A swivel unit hangs under the downturned end of a tubular arm and has to come off for service. This part ends the tube and takes the unit.

- The tube is steel, 82.55 mm in diameter with a 3.2 mm wall, and points straight down.
- The swivel's top face is 120 mm in diameter. A centring spigot, 82.55 mm in diameter and 4 mm high, rises from it.
- The swivel has six M8 threads on a 104 mm circle. Screws enter from above, with heads 13 mm across.
- Load: 1.4 kN hanging, with 140 N m from an offset load and 85 N m from a side push.
- 150 a year, used indoors.

The tube needs a ring that is welded on above and located from below. One plain bore can do both: at 82.85 mm it slips over the tube and takes the swivel's spigot.

The ring is laser-cut from 9.5 mm S355. The tube stops 5 mm above the lower face, the spigot rises 4 mm into the same bore, and 4.5 mm of tube remains in the ring to centre it for welding. It doesn't hold the ring square: corner to corner, that length of tube measures 82.67 mm, less than the bore, so the ring can tip. A jig must hold the lower face square to the tube until the ring is welded, or the swivel will hang askew.

The outside is 120 mm, matching the swivel. Six 9 mm holes on the 104 mm circle leave 4 mm between screw head and tube, room for a fillet with a leg of about 2 mm. If the moments add to 225 N m, the worst screw sees about 1.4 kN plus its share of the weight, little for M8.

CAD program (CadQuery, mm):

```python
"""Wrist flange."""

import cadquery as cq

T10 = 9.53
CLEAR = {4: 4.5, 5: 5.5, 6: 6.6, 8: 9, 10: 11, 12: 13.5}
ARM_D = 82.55
WRIST_D = 120
WRIST_PCD = 104

flange = (
    cq.Workplane("XY")
    .circle(WRIST_D / 2)
    .circle((ARM_D + 0.3) / 2)
    .extrude(T10)
    .cut(
        cq.Workplane("XY")
        .polarArray(WRIST_PCD / 2, 0, 360, 6)
        .circle(CLEAR[8] / 2)
        .extrude(T10)
    )
)

result = flange
```
